In an upright slide, this block holds the screw's fixed bearings under the head plate and carries the upper end stops. Distances down are from the head plate's underside; y is from the middle, z from the back of the base.

- Matched bearing pair, 26 across and 16 long, axis at z = 36; its top 2 mm sit in the head plate. The outer rings must be clamped between plate and block.
- Head plate: holes for M4 at y = ±15, z = 27 and 45.
- Two bumpers, 8 long, with M4 studs of 6, at y = ±13, z = 23. The table must meet them 32 mm down.
- Base: floor at z = 14 within |y| = 24; ridges up to z = 20 and rails beyond that.
- A tool plate passes at z = 58.
- Front: two spare M3 holes, 5 deep, 12 mm down at y = ±13.
- The bearings carry 59 N downward. At the upper stop the drive pulls them down with 2,200 N while the bumpers push up as hard.
- 300 a year.

Clamping comes first. The pair reaches 14 mm down, and the pocket is 13.7 mm deep, so the block stays 0.3 mm off the plate and its four M4 press on the rings. The shoulder below is bored to 22 mm and touches the outer ring only. An M4 of class 8.8, fully tightened, presses with about 4,000 N. Four of them and the 2,200 N of the stop make 18,200 N over 151 mm², or 121 N/mm²; 6061-T6 yields at about 240.

The bumpers set the length. Their face lies 32 − 8 = 24 mm down, which leaves a 10 mm shoulder, enough for the studs' threads. At the stop, screw pull and bumper push meet inside the block, but 13 mm apart, since the bumpers sit behind the screw's axis. This tips the block with 2,200 × 13 = 28,600 Nmm. The two front screws hold it, 22 mm from the rings' rear edge, with 650 N each, well within their 4,000 N of clamping. The shoulder's rear edge gets 34 N/mm² more, 155 in all, still under yield.

The block is 38 mm wide: 6 mm of wall beside the bore, 4 mm outside the screw centres, and well inside the ridges. It runs from z = 18.5, clear of the base's floor, to z = 56, behind the tool plate. It is milled from 6061-T6, with the pocket bored square to the face that is bolted up.

The model, in CadQuery:

```python
"""Z bearing block.

x runs down from the head plate's top, so the plate's underside is at x = 13; y is from the middle, z from the back of the base.
X, Y and the chains belong to the rest of the robot and do not shape this block.
"""

import math
import cadquery as cq

PITCH = {3: 0.5, 4: 0.7, 5: 0.8, 6: 1.0}
DRILL_POINT = 140
LEAD_IN = 0.5
LOCKNUT_AT, LOCKNUT_LENGTH = 52, 8  # ZM10, locked by two radial set screws
SPACER_AT = LOCKNUT_AT + LOCKNUT_LENGTH
SPACER_LENGTH = 5
BEARING_AT = SPACER_AT + SPACER_LENGTH
BEARING_D = 26
BEARING_WIDTH = 8
PAIR_END = BEARING_AT + 2 * BEARING_WIDTH
SHOULDER_D = 22  # bears on the outer rings only
NIP = 0.3  # the pair stands this far out of its seat, so that the screws clamp its outer rings
BUMPER_STUD = 6
Z_AXIS, Z_MOTOR_FACE = 36, -54
Z_FRONT = 56
Z_HEAD = 13
Z_BLOCK_HALF, Z_BLOCK_LENGTH, Z_BLOCK_BACK, Z_BLOCK_BOLT, Z_CORNER = 19, 24, 18.5, (15, 9), 3
Z_BUMPER = 13
Z_SPARE_HOLE = 13


def tapped(places, size, depth):
    """A blind thread, drilled three pitches deeper."""
    core = size - PITCH[size]
    drilled = depth + 3 * PITCH[size]
    tip = drilled + core / 2 / math.tan(math.radians(DRILL_POINT / 2))
    cutter = (
        cq.Workplane("XZ")
        .polyline([(0, 0), (size / 2, 0), (size / 2, -depth), (core / 2, -depth), (core / 2, -drilled), (0, -tip)])
        .close()
        .revolve(360, (0, 0, 0), (0, 1, 0))
        .val()
    )
    return places.eachpoint(lambda place: cutter.moved(place), True)


start, end = Z_HEAD + NIP, Z_HEAD + Z_BLOCK_LENGTH

block = (
    cq.Workplane("YZ", origin=(start, 0, 0))
    .polyline([
        (Z_BLOCK_HALF, Z_BLOCK_BACK),
        (Z_BLOCK_HALF, Z_FRONT - Z_CORNER),
        (Z_BLOCK_HALF - Z_CORNER, Z_FRONT),
        (-Z_BLOCK_HALF + Z_CORNER, Z_FRONT),
        (-Z_BLOCK_HALF, Z_FRONT - Z_CORNER),
        (-Z_BLOCK_HALF, Z_BLOCK_BACK),
    ])
    .close()
    .extrude(end - start)
)

# A stepped bore with a lead-in
seat = Z_MOTOR_FACE + PAIR_END - start
bore = (
    cq.Workplane("XY", origin=(start, 0, Z_AXIS))
    .polyline([
        (0, 0),
        (0, BEARING_D / 2 + LEAD_IN),
        (LEAD_IN, BEARING_D / 2),
        (seat, BEARING_D / 2),
        (seat, SHOULDER_D / 2),
        (end - start, SHOULDER_D / 2),
        (end - start, 0),
    ])
    .close()
    .revolve(360, (0, 0, 0), (1, 0, 0))
)

across, up = Z_BLOCK_BOLT
bolts = cq.Workplane("ZY", origin=(start, 0, Z_AXIS)).rarray(2 * up, 2 * across, 2, 2)
bumpers = cq.Workplane("YZ", origin=(end, 0, Z_AXIS - Z_BUMPER)).pushPoints([(Z_BUMPER, 0), (-Z_BUMPER, 0)])
spares = (
    cq.Workplane("XY", origin=(Z_HEAD + Z_BLOCK_LENGTH / 2, 0, Z_FRONT))
    .pushPoints([(0, Z_SPARE_HOLE), (0, -Z_SPARE_HOLE)])
)

result = (
    block
    .cut(bore)
    .cut(tapped(bolts, 4, 9))
    .cut(tapped(bumpers, 4, BUMPER_STUD + 1.2))
    .cut(tapped(spares, 3, 5))
)
```
